Two clamps, 27.5 mm apart, hold the root of each arm of a six-arm drone. This is the lower half of one.
- The arm is a 30 mm thin-walled laminate tube, its axis 19 mm above a flat 3 mm plate.
- An upper half closes over the tube. Its two M3 x 30 screws stand 19 mm to either side of the axis and reach 9 mm below it.
- M3 x 10 screws come up through the plate on the same two lines.
- The rotor lifts 120 N, 559 mm beyond the inner clamp and 531 mm beyond the outer one.
- The clamp may be up to 26 mm long and 50 mm wide.
- The tube must not turn or be crushed at one edge.
- Outdoor use with fertiliser about; 24,000 pieces a year.

The two clamps take the rotor's moment as a couple. The inner one is pressed down with 120 x 531 / 27.5 = 2.3 kN; at the outer one the tube pulls up on the upper half with 2.4 kN, or 1.2 kN a screw. Threads in plastic would creep under that, so I use 6061.

The shape is the same all along the tube, and 24,000 a year pays for an extrusion die. The bar is sawn to 23 mm, drilled, tapped and anodised. The block is 46 mm wide with a half-round seat of 15 mm radius, and 4 mm of metal under the tube.

Its top stops 0.4 mm below the axis, so the halves pinch the tube before they meet. One M3 hole on each side is tapped right through. The long screw enters it by 8.6 mm from above and the foot screw by 7 mm from below, with 3 mm between their tips.

The part in CadQuery (millimetres):

```python
"""Lower root clamp."""

import cadquery as cq

TUBE_D = 30
TUBE_R = TUBE_D / 2
CLAMP_W, CLAMP_H, CLAMP_L, CLAMP_GAP, CLAMP_BOLT = 46, 19, 23, 0.4, 19


def clamp_body():
    """Half a root clamp, seen along the tube: its foot is at y = -CLAMP_H."""
    tube = cq.Workplane("XY").circle(TUBE_R).extrude(CLAMP_L / 2, both=True)
    return (
        cq.Workplane("XY")
        .moveTo(0, -(CLAMP_H + CLAMP_GAP) / 2)
        .rect(CLAMP_W, CLAMP_H - CLAMP_GAP)
        .extrude(CLAMP_L / 2, both=True)
        .cut(tube)
        .edges("|Z")
        .fillet(0.5)
    )


holes = (
    cq.Workplane("XZ")
    .pushPoints([(x, 0) for x in (-CLAMP_BOLT, CLAMP_BOLT)])
    .circle(3 / 2)
    .extrude(CLAMP_H)
)

result = clamp_body().cut(holes)
```
